Lower part of a lidded box for 96 pipette tips; 2 million a year. Sizes in mm from the middle of the bench face, z up, x the short way.

- Tray above: rests at z 37.1; the socket in its underside is 82.5 x 120. Four catches, 10 wide, at x ±20 hook inward to y ±59.2, below z 35.6. Cross ribs end at z 31.1, at y 0 and ±36. The outer wall, 87.5 x 125, hangs to z 31. Inside both ends, legs 10 wide and their lips 14 wide, about x 0, reach out to y ±57.1 and down to z 27.4. Corner pockets dip to z 33.9 beyond 45° lines 3.8 inside (±37.45, ±56.2), flaring 20°.
- Tray's +x side: a gap 19 wide, up to z 40, where the lid's wall (inner face x 42.75) needs backing.
- Lid: hinge eyes 2.3 bore, 11.4 long, at x −46.5, y ±31.5, z 33.5. Latch tab 15 wide, outer face x 45.5, bends inward; its barb reaches x 46.85 at z 24.2.
- Tip points hang to z 5, at 9 pitch, 8 along x and 12 along y about the middle; the tips are up to 4.5 thick below z 31.

120 N presses any row of twelve. Expect 121 °C steam, ethanol and irradiation.

The base carries the tray and holds both ends of the lid. Injection-moulded PP takes the steam and forms the pins and the latch's loop in one shot. Irradiation embrittles plain PP, so the grade must be a radiation-stabilised one, or the pins and the loop may crack.

It is a tub with 1.2 mm walls that lean out 2° to release the deep core. A lip of 82.1 x 119.6 mm enters the tray's socket and stands 0.8 mm proud of the end walls, so the catches hook under it. Three dividers, 0.8 mm thick at the top, stand under the cross ribs, and a spine ties them against buckling. The corners are cut away for the pockets with 0.3 mm of play: without it, sloping cut faces 0.1 mm too far out would hold the tray up 0.3 mm, which is all the play that the catches have.

Each 2 mm hinge pin has 12 mm clear between two ears, which leaves the eyes 0.3 mm at each end. On the other side a loop's edge at x 45.65 gives the barb 1.2 mm of hold. A keeper 18.4 mm wide fills the tray's gap and stands 0.2 to 0.4 mm behind the lid's wall.

The gate lies in a dimple 0.6 mm deep, so its stub cannot rock the box.

The part in build123d (millimetres):

```python
"""Base.

The frame is the tray above. The deck is the plate with cut corners that lies in it, and the scoops are the pockets under those corners.
"""

from math import radians, tan
from build123d import *

def slope(height, angle=1):
    return height * tan(radians(angle))


PITCH = 9
RACK_W, RACK_L, RACK_R = 87.5, 125, 4.5
BAND_Z = 31
DECK_Z = 39.5
RIM_Z = 40
STEP_Z = 41.5
WALL, THIN, PLAY, DRAFT, RIB_DRAFT = 1.2, 1, 0.3, 1, 0.6
LAND = 0.3
ARM_PLAY = 0.2
FLOOR_Z = DECK_Z - WALL
SKIRT_IN = THIN + PLAY
RECESS_IN = SKIRT_IN + 1.1
GAP_W = 19
RIB_H = 6
SCOOP_H, SCOOP_IN, SCOOP_DRAFT = 3.2, 3, 20  # finger room under the deck's cut corners
BASE_W, BASE_L, BASE_R, BASE_DRAFT, BASE_EDGE = 77.5, 115.5, 6, 2, 1
BASE_H = FLOOR_Z - WALL
LIP_Z, LIP_IN = BASE_H - WALL, RECESS_IN + PLAY
RIB_Z = BASE_H - RIB_H
DIVIDERS, DIVIDER_PITCH, DIVIDER_T = 3, 4 * PITCH, 0.8
DIMPLE_D, DIMPLE_H, GATE_D, GATE_Z = 8, 0.6, 2.5, 0.1  # the dimple keeps the gate's stub off the bench
HINGE_X = -46.5
HINGE_Y = 31.5
HINGE_Z = 33.5
PIN_D, PIN_L, EAR_R, EAR_T, EAR_H = 2, 12, 1.5, 1.5, 9
KEEPER_W = GAP_W - 2 * PLAY
KEEPER_X = RACK_W / 2 - THIN - ARM_PLAY
KEEPER_LEAN = 4  # its top stands back as far as the frame's upstand, out of the swing of the lid's rim
LOOP_Z, LOOP_H, LOOP_T, LOOP_FOOT = 25, 3, 1.6, 21
TAB_OUT = 1.7
TAB_X = RACK_W / 2 + TAB_OUT
LOOP_X = TAB_X + ARM_PLAY
DECK_W, DECK_L = RACK_W - 2 * (RECESS_IN + PLAY), RACK_L - 2 * (RECESS_IN + PLAY)
DECK_CUT = 7.2
CUT_X, CUT_Y = (DECK_W - DECK_CUT) / 2, (DECK_L - DECK_CUT) / 2


def block(w, l, z0, z1, taper=DRAFT, r=0, at=(0, 0)):
    """A drafted block, w x l at z0, that narrows toward z1."""
    with BuildPart() as part:
        with BuildSketch(Plane.XY.offset(z0)) as plan:
            with Locations(at):
                Rectangle(w, l)
            if r:
                fillet(plan.vertices(), r)
        extrude(amount=z1 - z0)
        draft(part.faces().filter_by(Plane.XY, reverse=True), Plane.XY.offset(z0), taper if z1 > z0 else -taper)
    return part.part


def outline(inset, z0, z1, taper=DRAFT, r=RACK_R):
    """The rack's outline, set in by inset at z0."""
    return block(RACK_W - 2 * inset, RACK_L - 2 * inset, z0, z1, taper, r - inset)


def tub(inset, z0, z1):
    """The base's sloping wall, set in by inset."""
    inset -= slope(z0, BASE_DRAFT)
    return block(BASE_W - 2 * inset, BASE_L - 2 * inset, z0, z1, -BASE_DRAFT, BASE_R - inset)


def rib(points, width, parting, boss=0):
    """An (x, z) profile, with a round boss at its origin, whose flanks are drafted up and down from the parting level."""
    reach = 16
    wide, narrow = width / 2, width / 2 - slope(reach, RIB_DRAFT)
    with BuildPart() as part:
        with BuildSketch(Plane.XZ):
            Polygon(*points, align=None)
            if boss:
                Circle(boss)
        extrude(amount=width, both=True)
        with BuildSketch(Plane.YZ), Locations((0, parting)):
            Polygon((wide, 0), (narrow, reach), (-narrow, reach), (-wide, 0), (-narrow, -reach), (narrow, -reach), align=None)
        extrude(amount=RACK_L, both=True, mode=Mode.INTERSECT)
    return part.part


def spindle(profile):
    """A solid of revolution from (diameter, depth) pairs."""
    with BuildPart() as part:
        with BuildSketch(Plane.XZ):
            Polygon((0, 0), *[(d / 2, -depth) for d, depth in profile], (0, -profile[-1][1]), align=None)
        revolve(axis=Axis.Z)
    return part.part


def hinges():
    return Locations((HINGE_X, HINGE_Y, HINGE_Z), (HINGE_X, -HINGE_Y, HINGE_Z))


def corners(x, y):
    """The four corners at (+-x, +-y), each with its x pointing outward."""
    return Locations(*[Pos(i * x, j * y) * Rot(Z=j * (90 - 45 * i)) for i in (-1, 1) for j in (-1, 1)])


def scoops(wall=0):
    """The finger room at the deck's cut corners, grown by wall."""
    size = 30
    start = -SCOOP_IN - slope(wall, 45 - SCOOP_DRAFT / 2)  # keeps the wall even on the slope
    scoop = block(size, size, FLOOR_Z - SCOOP_H - wall, STEP_Z, -SCOOP_DRAFT, at=(start + size / 2, 0))
    with BuildPart() as rooms, corners(CUT_X, CUT_Y):
        add(scoop)
    return rooms.part


def ear_top():
    """An ear's upper edge, from the pin under the frame's band to the base's lip."""
    lip, under = LIP_IN - RACK_W / 2 - HINGE_X, BAND_Z - PLAY - HINGE_Z
    return [(EAR_R, 0), (EAR_R + 0.1, under), (lip - 0.1, under), (lip, LIP_Z - HINGE_Z)]


def loop_top():
    """The upper edge of the loop's cheeks, from the keeper outward."""
    return [(KEEPER_X, LIP_Z), (KEEPER_X + 0.15, LOOP_Z + LOOP_H)]


def dimple(grow=0):
    """A flat cone that stands on z = 0."""
    return Rot(X=180) * spindle([(DIMPLE_D + grow, 0), (DIMPLE_D + grow - 4 * DIMPLE_H, DIMPLE_H)])


wall, back = -BASE_W / 2 - HINGE_X, KEEPER_X - THIN
ear = rib([*ear_top(), (wall, LIP_Z - HINGE_Z), (wall, -EAR_H), (0.4 - EAR_R, -3), (-EAR_R, 0)], EAR_T, LIP_Z - HINGE_Z, EAR_R)
with BuildPart() as base:
    add(tub(0, 0, LIP_Z))
    fillet(base.edges().group_by(Axis.Z)[0], BASE_EDGE)
    add(outline(LIP_IN, LIP_Z, BASE_H))
    # Hinge pins, each between two ears
    with hinges():
        Cylinder(PIN_D / 2, PIN_L + EAR_T, rotation=(90, 0, 0))
        with GridLocations(0, PIN_L + EAR_T, 1, 2):
            add(ear)
    # Keeper: the lip runs out and up into the frame's gap
    add(rib([(BASE_W / 2, LIP_Z), (KEEPER_X, LIP_Z), (KEEPER_X - slope(RIM_Z - LIP_Z, KEEPER_LEAN), RIM_Z),
             (back + slope(RIM_Z - BASE_H), RIM_Z), (back, BASE_H), (BASE_W / 2, BASE_H)], KEEPER_W, LIP_Z))
    # The latch's loop: a bar with a lead-in, on two cheeks
    front = [(LOOP_X + LOOP_T - 0.1, LOOP_Z + LOOP_H), (LOOP_X + LOOP_T, LOOP_Z)]
    add(rib([*front, (LOOP_X, LOOP_Z), (LOOP_X, LOOP_Z + LAND), (LOOP_X + LOOP_T / 2, LOOP_Z + LOOP_H)], KEEPER_W, LIP_Z))
    with GridLocations(0, KEEPER_W - WALL, 1, 2):
        add(rib([*loop_top(), *front, (BASE_W / 2, LOOP_FOOT), (BASE_W / 2, LIP_Z)], WALL, LIP_Z))
    with BuildPart(mode=Mode.SUBTRACT) as room:
        add(tub(WALL, WALL, BASE_H))
        # Dividers prop the frame's ribs, and a spine keeps them from buckling
        with GridLocations(0, DIVIDER_PITCH, 1, DIVIDERS):
            add(block(RACK_W, DIVIDER_T, RIB_Z, 0, -RIB_DRAFT), mode=Mode.SUBTRACT)
        add(block(DIVIDER_T, (DIVIDERS - 1) * DIVIDER_PITCH, RIB_Z, 0, -RIB_DRAFT), mode=Mode.SUBTRACT)
        fillet(room.edges().group_by(Axis.Z)[0], WALL / 2)
    add(scoops(WALL + PLAY), mode=Mode.SUBTRACT)  # play, or the scoops' slopes could hold the frame up
    # The floor is dished round the gate
    with Locations((0, 0, WALL)):
        add(dimple(WALL))
    add(dimple(), mode=Mode.SUBTRACT)
    with Locations((0, 0, GATE_Z)):
        Cylinder(GATE_D / 2, DIMPLE_H, align=(Align.CENTER, Align.CENTER, Align.MIN))

result = base.part
```
